Two yokes, top and bottom, close the magnetic path of a three-phase transformer core.

- Legs: three, each 110 mm wide and 260 mm deep, at 258 mm centres. Their ends will be cut to suit the yoke.
- Flux: 12 V a turn at 60 Hz, the same in a yoke as in a leg.
- Loss: the whole core, about 530 kg, may lose 651 W.
- Clamps press on both faces with 23 kN. Two of their studs, in 20 mm sleeves, bear on the yoke's back 129 mm either side of its middle; two more pass outside the outer legs.
- The coils are lowered over the legs before the top yoke is fitted.
- Core and coils are varnished and baked together afterwards.
- 600 a year.

The loss limit drives everything here. The yoke has the legs' section, 110 x 260 mm. With 96% steel that gives 12 / (4.44 x 60 x 0.02746) = 1.64 T. I choose 0.23 mm M85-23P5 sheet, for an estimated 630 W in the whole core, to be tested. Ordinary oriented steel would lose about 770 W.

This steel carries flux well only along its grain, which runs along the yoke. Both ends are therefore mitred at 45 degrees, and a V-notch, on average 55 mm deep, takes the pointed middle leg. Flux then turns the corner without a long path across the grain.

The strip is sheared to five lengths, 614 to 638 mm. This shifts the joints in 3 mm steps, so that sheets bridge their neighbours' gaps.

There are no bolt holes, since the studs pass outside. The sheets are stacked dry, so the top yoke can be laced in over the coils.

CAD program (CadQuery, mm):

```python
"""Yoke. Back on z = 0, mitred at both ends, with a V-notch for the centre leg.

The joints step at every sheet; they are drawn in packets of 13 mm only to keep the model light.
"""

import cadquery as cq

LEG_W = 110
STACK = 260
LEG_PITCH = 258
LAP_STEPS = (-6, -3, 0, 3, 6)  # step-lap: how far a sheet's joints lie off the mean mitre
PACKET_LAPS = 2 * LAP_STEPS + 2 * LAP_STEPS[::-1]
CORE_W = 2 * LEG_PITCH + LEG_W


def yoke_sheet(lap):
    end, half = CORE_W / 2 + lap, LEG_W / 2 + lap
    return [(-end, 0), (end, 0), (end - LEG_W, LEG_W), (half, LEG_W), (0, LEG_W - half), (-half, LEG_W), (LEG_W - end, LEG_W)]


packet = STACK / len(PACKET_LAPS)
stack = cq.Workplane("YZ")
for k, lap in enumerate(PACKET_LAPS):
    stack = stack.union(
        cq.Workplane("YZ")
        .workplane(offset=k * packet - STACK / 2)
        .polyline(yoke_sheet(lap))
        .close()
        .extrude(packet)
    )

result = stack
```
